- Closes the sloping service opening of a painting robot's turret, over its motors.
- Datum: a point on the opening's flat face, u across and v up the slope. The face leans 26° back from upright.
- Face outline: rounded, u from −195 to 305 mm, v from −93 to 494 mm, with a sealing land 24 mm wide.
- Eight M6 threads, 14 mm inside the edge. With the edge divided into 48 equal steps from its +u side, counted towards +v, they lie at steps 2, 8, 13, 19, 31, 36, 40 and 45.
- A 2 mm gap for a soft gasket.
- One motor's end stands about 130 mm proud near u = −74, v = 114; cables need room round it.
- Air inside at up to 25 mbar; paint mist outside, wiped often.
- 300 a year; removed for service by one person.

A deep, doubly curved shell at this volume suits sand casting in A356: there is one flat face to mill, and the mould makes the dome. Pressing it from sheet would need large tools.

The shell is about 8 mm thick and rises to 244 mm, well over the motor. Its section changes from the opening's outline to an ellipse, so the sides draw from the sand and paint has few ledges to settle on.

There is no outer flange. Each screw sits at the bottom of a 24 mm niche, on 6 mm of metal, and the niche's own wall stiffens the rim. The niches do catch paint: the upper ones slope down to their screws and hold a few millimetres of it, where a wipe doesn't reach, so they must be brushed out. The pressure is harmless: 2,500 Pa on at most 0.29 m² is 730 N, or 91 N a screw.

The weak spot is the long stretch between steps 19 and 31, a quarter of the edge without a screw. Any leak there blows outwards, but it must be tested.

The part in CadQuery (millimetres):

```python
"""Motor cover: x is the brief's u and y its v; z points outwards from the cover's rim, which lies 2 mm off the opening's face."""

import math
from functools import cache
import cadquery as cq

SHOULDER_OFFSET = 100
CLEARANCE = {3: 3.4, 4: 4.5, 5: 5.5, 6: 6.6, 8: 9, 10: 11, 12: 13.5, 16: 17.5, 20: 22}


def outline(points, z=0):
    """A face through the corners (x, y[, radius])."""
    face = cq.Face.makeFromWires(cq.Wire.makePolygon([cq.Vector(*p[:2], z) for p in points], close=True))
    for x, y, *radius in points:
        if radius and radius[0]:
            corner = min(face.Vertices(), key=lambda v: (v.Center() - cq.Vector(x, y, z)).Length)
            face = face.fillet2D(radius[0], [corner])
    return face


TURRET_FLOOR = 350
TURRET_TOP = 940
TURRET_LEFT, TURRET_RIGHT, TURRET_FRONT = -195, 183, -295
TURRET_BACK = 205
SEAM_ANGLE = 26
SEAM = cq.Plane(
    origin=(142, -SHOULDER_OFFSET, 496),
    xDir=(0, 1, 0),
    normal=(math.cos(math.radians(SEAM_ANGLE)), 0, math.sin(math.radians(SEAM_ANGLE))),
)
COVER_ROWS = [(0, 0, 0, 1, 0), (40, 27, 38, 0.99, 0.06), (80, 52, 76, 0.97, 0.2), (120, 77, 116, 0.93, 0.42), (162, 106, 162, 0.85, 0.68), (198, 139, 208, 0.71, 0.88), (224, 173, 252, 0.52, 1), (239, 208, 293, 0.28, 1), (244, 240, 324, 0.06, 1)]
COVER_WALL, COVER_SEAT = 8, 6


@cache
def turret_body():
    """The turret before the seam parts it."""
    mid, x0, x1, y0, y1 = -SHOULDER_OFFSET, TURRET_LEFT, TURRET_RIGHT, TURRET_FRONT, TURRET_BACK
    plan = [(x0, mid), (x0 + 4, y0, 65), (x1 - 4, y0, 45), (x1, mid), (x1 - 7, y1, 110), (x0 + 7, y1, 185)]
    body = cq.Solid.extrudeLinear(outline(plan, TURRET_FLOOR), cq.Vector(0, 0, 700))

    crown, front, back = TURRET_TOP, mid - y0, 250
    slope = math.radians(58)

    def on_back(angle):
        return mid + back * math.sin(angle), crown - back * (1 - math.cos(angle))

    end = on_back(slope)
    side = (
        cq.Workplane("YZ", origin=(-250, 0, 0))
        .polyline([(y1 + 20, 560), (y1 + 20, 300), (y0, 300), (y0, crown - front)])
        .threePointArc((mid - front * math.sqrt(0.5), crown - front * (1 - math.sqrt(0.5))), (mid, crown))
        .threePointArc(on_back(slope / 2), end)
        .lineTo(end[0] + 240 * math.cos(slope), end[1] - 240 * math.sin(slope))
        .close()
        .extrude(500)
    )
    return cq.Workplane(obj=body).intersect(side).val()


@cache
def seam_curve(count=720):
    """Fine, even steps round the turret's cut face, anticlockwise from the top of its back wall."""
    cut_plane = cq.Face.makePlane(2000, 2000).moved(cq.Location(SEAM))
    face = turret_body().intersect(cut_plane).clean().Faces()[0]
    corners = [SEAM.toLocalCoords(v.Center()) for v in face.Vertices()]
    start = max(corners, key=lambda p: (round(p.x, 3), p.y))
    centre = SEAM.toLocalCoords(face.Center())

    def turn(point):
        p = SEAM.toLocalCoords(point)
        return (math.atan2(p.y - centre.y, p.x - centre.x) - math.atan2(start.y - centre.y, start.x - centre.x)) % (2 * math.pi)

    edges = sorted(face.outerWire().Edges(), key=lambda e: turn(e.positionAt(0.5)))
    step = sum(e.Length() for e in edges) / count
    points, passed = [], 0
    for edge in edges:
        length = edge.Length()
        forward = turn(edge.positionAt(0.01)) < turn(edge.positionAt(0.99))
        while len(points) < count and len(points) * step < passed + length:
            share = (len(points) * step - passed) / length
            points.append(SEAM.toLocalCoords(edge.positionAt(share if forward else 1 - share)))
        passed += length
    return points


@cache
def seam_points(inset=0, count=48):
    """Points round the turret's cut face, at even steps along its edge."""
    fine = seam_curve()
    middle = cq.Vector(sum(p.x for p in fine) / 720, sum(p.y for p in fine) / 720, 0)
    first = min(range(720), key=lambda k: abs(math.atan2(fine[k].y - middle.y, fine[k].x - middle.x)))
    points = []
    for k in range(first, first + 720, 720 // count):
        along = (fine[(k + 8) % 720] - fine[(k - 8) % 720]).normalized()
        points.append((round(fine[k % 720].x - along.y * inset, 1), round(fine[k % 720].y + along.x * inset, 1)))
    return points


def closed_curve(points, z):
    edge = cq.Edge.makeSpline([cq.Vector(x, y, z) for x, y in points], periodic=True, parameters=list(range(len(points) + 1)))
    return cq.Wire.assembleEdges([edge])


def cover_body(wall=0):
    rim = seam_points()
    u0, u1, v0, v1 = (f(p[k] for p in rim) for k in (0, 1) for f in (min, max))
    sections = []
    for height, low, high, share, oval in COVER_ROWS:
        middle, points = (u0 + u1) / 2 * share, []
        for u, v in rim:
            a, b = (2 * u - u0 - u1) / (u1 - u0), (2 * v - v0 - v1) / (v1 - v0)
            pull = 1 - oval + oval / math.hypot(a, b)
            points.append((middle + a * pull * ((u1 - u0) / 2 - wall * (1 + 0.2 * oval)) * share, (v0 + low + v1 - high) / 2 + b * pull * ((v1 - high - v0 - low) / 2 - 1.4 * wall * share)))
        sections.append(closed_curve(points, height - wall * (1 - share**2)))
    return cq.Workplane(obj=cq.Solid.makeLoft(sections))


COVER_SCREWS, NICHES_AT = ([seam_points(inset)[k] for k in (2, 8, 13, 19, 31, 36, 40, 45)] for inset in (14, 8))


def cover_room():
    post = cq.Solid.makeCone(16.5, 21, 201)
    posts = cq.Workplane("XY", origin=(0, 0, -1)).pushPoints(NICHES_AT).eachpoint(lambda loc: post.moved(loc))
    return cover_body(COVER_WALL).cut(posts)


niches = cq.Workplane("XY", origin=(0, 0, COVER_SEAT)).pushPoints(NICHES_AT).circle(24 / 2).extrude(150 - COVER_SEAT)
holes = cq.Workplane("XY").pushPoints(COVER_SCREWS).circle(CLEARANCE[6] / 2).extrude(COVER_SEAT)

result = cover_body().cut(cover_room()).cut(niches).cut(holes)
```
